A torque arm keeps a travel gearbox from turning, and a single M12 bolt ties the arm's eye to the side of the wheel housing. The arm is 8 mm thick, and its near face stands 40 mm off the housing; this part fills that gap around the bolt. The arm pushes across the bolt with up to 1.3 kN, in either direction. Twelve are needed a year, in a dry workshop full of grit.

Without support, the bolt would bend like a pin over the 40 mm gap. A stiff sleeve clamped by the bolt turns the joint into one solid post, so I make a thick ring, 26 mm outside and 13 mm inside, 40 mm long.

The push acts at the arm's middle, 44 mm from the housing, and gives 57 Nm at the sleeve's foot. The chamfer leaves the foot a face 25 mm across, and on its 1,422 mm³ that is 40.2 MPa. To keep the foot from opening, the bolt must clamp with at least 40.2 × 358 mm² = 14.4 kN, well within what an M12 bolt can give.

The bore leaves 1 mm for the bolt to slip in. S235 bar is turned, drilled and parted off in one chucking, which keeps the faces square to the bore. Small chamfers take off the outer edges, and zinc plating guards against rust.

CAD program (CadQuery, mm):

```python
"""Arm spacer."""

import cadquery as cq

ARM_SPACER = (26, 13, 40)


def turned(points):
    """Revolves a profile of (diameter, z) about z."""
    return (
        cq.Workplane("XZ")
        .polyline([(d / 2, z) for d, z in points])
        .close()
        .revolve(360, (0, 0), (0, 1))
    )


def sleeve_profile(outside, bore, length, edge=0.5):
    return [
        (bore, 0),
        (outside - 2 * edge, 0),
        (outside, edge),
        (outside, length - edge),
        (outside - 2 * edge, length),
        (bore, length),
    ]


result = turned(sleeve_profile(*ARM_SPACER))
```
